- Pulls a motor's two aluminium housings together against the steel stack between them. Four share the job.
- Datum: the screw's seat in the rear housing, z going forward. A 0.5 mm lock washer lies on the seat.
- Rear housing: 2.2 mm hole, 15.5 long.
- Open stretch from z 15.5 to 27.1, where the stack's surface is 2.5 mm from the screw's axis.
- Front housing: M2 x 0.4 thread in aluminium from z 27.1, 6.2 mm deep.
- Head room: 2.8 mm round the axis, 3.5 deep. Driven from the rear.
- Tension only; a key between stack and housings takes the torque.
- Dry indoor air, partly exposed.
- 40,000 a year.

The washer's top is 27.6 mm from the front housing, so a length of 33 mm puts 5.4 mm of thread into the aluminium, 2.7 times the diameter. It also stops short of the end of the 6.2 mm thread.

Stock M2 screws are not this long. At 40,000 a year, cold heading with a rolled thread suits it: C10C wire, headed in two blows, then zinc plated because its middle lies in the open.

Only the last 9 mm is rolled. The rest of the shank stays at the blank's 1.74 mm, which clears the 2.2 mm hole easily and still has more section than the thread, so it is not the weak place. The pan head is 3.8 mm across and 1.4 high. With its washer it takes 1.9 of the 3.5 mm depth. A cross recess lets it be driven from behind.

The part in CadQuery (millimetres):

```python
"""Tie screw.

The origin is under the head, on the washer's top, 0.5 mm behind the brief's seat; z points to the rear, against the brief's, so the shank runs toward -z.
"""

import cadquery as cq

TIE_SCREW, TIE_SHANK_D, TIE_ROLLED_L = (2, 3.8, 1.4, 33), 1.74, 9  # longer than stock screws; its shank stays at the thread's blank size

CROWN, RECESS = 0.55, 0.6  # a pan head's edge radius and the depth of its cross, as shares of its height


def cross(d, depth):
    arm, web = 0.52 * d, 0.12 * d
    return (
        cq.Workplane("XY")
        .box(2 * arm, 2 * web, 2 * depth)
        .union(cq.Workplane("XY").box(2 * web, 2 * arm, 2 * depth))
    )


d, head_d, head_h, length = TIE_SCREW
plain = length - TIE_ROLLED_L

screw = (
    cq.Workplane("XZ")
    .polyline([
        (0, -length),
        (0.38 * d, -length),
        (d / 2, 0.12 * d - length),
        (d / 2, -plain),
        (TIE_SHANK_D / 2, -plain),
        (TIE_SHANK_D / 2, 0),
        (head_d / 2, 0),
        (head_d / 2, head_h),
        (0, head_h),
    ])
    .close()
    .revolve(360, (0, 0, 0), (0, 1, 0))
    .faces(">Z")
    .edges()
    .fillet(CROWN * head_h)
    .cut(cross(d, RECESS * head_h).translate((0, 0, head_h)))
)

result = screw
```
